Behind each ear, the thin steel arm of a pair of glasses ends in a piece that spreads its pressure on the skin.

Datum: the end of the arm's ear bend, measured along its straight tail.

- The tail is a 1.6 mm round wire up to 22 mm. It then changes to a flat, 3.1 x 0.64 mm, from 24 mm to its end at 29 mm.
- The first 8 mm must stay bare for the optician's pliers.
- The piece must cover the wire's end, reach no further than 37 mm, and be at least 5 mm wide where it bears.
- No more than 3 mm thick, with no sharp edges, and it shouldn't slip.
- It carries 1.5 N sideways and must neither turn nor pull off.
- Sweat, skin oil, up to 55 °C.
- Left and right arms have mirrored bends but the same straight tail. 12,000 a year in all.

Nylon (PA6), moulded straight over the wire, grips it without glue and closes round the flat, which stops it from turning or pulling off. The shape is symmetrical about the tail, so one cavity serves both arms. The mould parts round the widest line.

The paddle starts at 9 mm and ends at 32.9 mm, in a round end 5.7 mm wide. It is 2.5 mm thick over the round wire, which leaves 0.45 mm of plastic on each face. From 22 mm, where the wire begins to flatten, it thins to 1.8 mm at the middle of the round end. The long edges are rounded for the skin.

Five grooves across each face, about 0.2 mm deep, give grip. They are shallow enough to leave nearly 0.4 mm over the steel.

At the mouth a short cone comes down to 2.3 mm. That still leaves a 0.35 mm step on the wire, the price of a wall that fills.

The part in CadQuery (millimetres):

```python
"""Paddle."""

import math

import cadquery as cq

WIRE_D, WIRE_TAIL = 1.6, 29
FLAT_L, FLAT_W, FLAT_T, FLAT_RUN = 5, 1.96 * WIRE_D, 0.4 * WIRE_D, 1.2 * WIRE_D  # the coined end keys the paddle
PADDLE_L, PADDLE_W, PADDLE_FLARE = 30, 5.7, 8  # from the ear bend to the middle of the round end
PADDLE_T, TIP_T, MOUTH_D, MOUTH_AT, ROOT_AT = 2.5, 1.8, 2.3, 9, 10  # moulded over the wire, and so thicker than a coined end
GRIPS, GRIP_PITCH, GRIP_R = 5, 0.75, 0.2
LAND = 0.03  # left beside the full rounds of wire and paddle


def make_temple_wire():
    """The wire's tail, along X from the end of the ear bend."""
    flat_at = WIRE_TAIL - FLAT_L
    wire = cq.Workplane("YZ").circle(WIRE_D / 2).extrude(flat_at - FLAT_RUN)
    # the coined end
    sections = [
        cq.Sketch().rect(wide, thick).vertices().fillet(corner).reset().moved(cq.Location((0, 0, at)))
        for at, thick, wide, corner in (
            (-FLAT_RUN, WIRE_D, WIRE_D, WIRE_D / 2 - LAND),
            (0, FLAT_T, FLAT_W, LAND),
            (FLAT_L, FLAT_T, FLAT_W, LAND),
        )
    ]
    coined = cq.Workplane("YZ", origin=(flat_at, 0, 0)).placeSketch(*sections).loft(ruled=True)
    return wire, coined


cored = True

# the flanks are arcs, tangent to the round end
flare = math.radians(PADDLE_FLARE)
tip_x = PADDLE_L - PADDLE_W / 2 * math.sin(flare)
tip_y = PADDLE_W / 2 * math.cos(flare)
run, rise = tip_x - ROOT_AT, tip_y - PADDLE_T / 2
slope = math.atan2(rise, run)
sag = math.hypot(run, rise) / 2 * math.tan((flare - slope) / 2)
flank_x = (tip_x + ROOT_AT) / 2 + sag * math.sin(slope)
flank_y = (tip_y + PADDLE_T / 2) / 2 - sag * math.cos(slope)

paddle = (
    cq.Workplane("XY")
    .moveTo(tip_x, -tip_y)
    .threePointArc((PADDLE_L + PADDLE_W / 2, 0), (tip_x, tip_y))
    .threePointArc((flank_x, flank_y), (ROOT_AT, PADDLE_T / 2))
    .lineTo(ROOT_AT, -PADDLE_T / 2)
    .threePointArc((flank_x, -flank_y), (tip_x, -tip_y))
    .close()
    .extrude(PADDLE_T / 2, both=True)
    .edges("%CIRCLE")
    .fillet(PADDLE_T / 2 - LAND)
)

# the root tapers down to the wire
root = cq.Solid.makeCone(
    MOUTH_D / 2,
    PADDLE_T / 2 - LAND / 2,
    ROOT_AT - MOUTH_AT,
    pnt=cq.Vector(MOUTH_AT, 0, 0),
    dir=cq.Vector(1, 0, 0),
)
paddle = paddle.union(cq.Workplane(obj=root))

# it thins over the wire's coined end, and has grip grooves on both faces
thinning = (PADDLE_T - TIP_T) / 2 / (PADDLE_L - WIRE_TAIL + FLAT_L + FLAT_RUN)
thick_end = TIP_T / 2 + thinning * PADDLE_L
thin_end = TIP_T / 2 - thinning * PADDLE_W
wedge = (
    cq.Workplane("XZ")
    .polyline([
        (0, -thick_end),
        (PADDLE_L + PADDLE_W, -thin_end),
        (PADDLE_L + PADDLE_W, thin_end),
        (0, thick_end),
    ])
    .close()
    .extrude(PADDLE_W, both=True)
)
grooves = (
    cq.Workplane("XZ", origin=(PADDLE_L, 0, 0))
    .rarray(GRIP_PITCH, TIP_T, GRIPS, 2)
    .circle(GRIP_R)
    .extrude(PADDLE_W / 2, both=True)
)
paddle = paddle.intersect(wedge).cut(grooves)

if cored:
    for piece in make_temple_wire():
        paddle = paddle.cut(piece)

result = paddle
```
